Six of these hold a robot's lower cover, a 3 mm ABS cone, to its round chassis plate. Heights are from the floor: the cover's lower edge is at 40 mm, where its inner radius is 172 mm, shrinking by 0.045 mm per mm of height; the plate has radius 166, its underside lies at 55 mm, and it has M4 threads on radius 158. The cover goes on from below, is formed and trimmed with some scatter, and must come off for service. Somebody may lift the 16 kg robot by the cover's edge, which puts up to 80 N on one of these; the yearly need is 600.

Formed sheet can't carry a boss, so the bracket is bonded inside the cover and screwed to the plate from below. I sinter it in PA12: its back has to follow the cone, and 600 a year don't pay for a mould.

The back pad is 28 mm wide and 40 high. 80 N over some 1,100 mm² of adhesive is 0.07 MPa. Its foot is flush with the cover's edge, so both stand on the bench while the glue sets and the height comes out right without a gauge.

A lug 16 mm wide and 6 thick reaches under the plate. When the robot is lifted by its skirt, the lug presses up against the plate's edge, so the screw doesn't carry the lift itself. It only keeps the lug from tipping about that edge: the cover's wall lifts 7 mm outside it and the screw sits 8 mm inside, which pulls the screw with 70 N at most, little for an M4. Even with the lever taken right out to the screw, 9.5 mm, the lug sees about 8 MPa.

A slot of 5.5 by 9 mm lets the M4 screw find its thread despite the cover's scatter.

The part in CadQuery (millimetres):

```python
"""Skirt bracket. Bonded inside the skirt with its foot flush with the skirt's edge, both standing on the bench; its slot lets it find the chassis plate's thread. Drawn at the front."""

import cadquery as cq

WALL = 3
SEAM = 0.3
SKIRT_R, SKIRT_Z = 175, 40
WAIST_R, WAIST_Z = 170.5, 141
CASTOR_H = 55
PLATE_R = 166
PLATE_Z = CASTOR_H
SKIRT_LUG_R = 158
SKIRT_LUG_T = 6
SKIRT_SLOT = (5.5, 9)


def block(x0, x1, y0, y1, z0, z1):
    return cq.Workplane("XY", origin=(x0, y0, z0)).box(x1 - x0, y1 - y0, z1 - z0, centered=False)


def turned(profile):
    """Revolves the closed (r, z) profile about z."""
    return cq.Workplane("XZ").polyline(profile).close().revolve(360, (0, 0, 0), (0, 1, 0))


def skirt_r(z):
    return SKIRT_R + (WAIST_R - SKIRT_R) * (z - SKIRT_Z) / (WAIST_Z - SKIRT_Z)


def skirt_body(inset, low=SKIRT_Z, high=WAIST_Z - SEAM):
    return turned([(0, low), (skirt_r(low) - inset, low), (skirt_r(high) - inset, high), (0, high)])


low = PLATE_Z - SKIRT_LUG_T
slot = (
    cq.Workplane("XY", origin=(SKIRT_LUG_R, 0, low))
    .slot2D(SKIRT_SLOT[1], SKIRT_SLOT[0], 90)
    .extrude(SKIRT_LUG_T)
)
bracket = (
    block(SKIRT_LUG_R - 7, SKIRT_R, -8, 8, low, PLATE_Z)
    .union(block(PLATE_R + 1.5, SKIRT_R, -14, 14, SKIRT_Z, PLATE_Z + 25))
    .intersect(skirt_body(WALL), clean=True)
    .cut(slot)
)

result = bracket
```
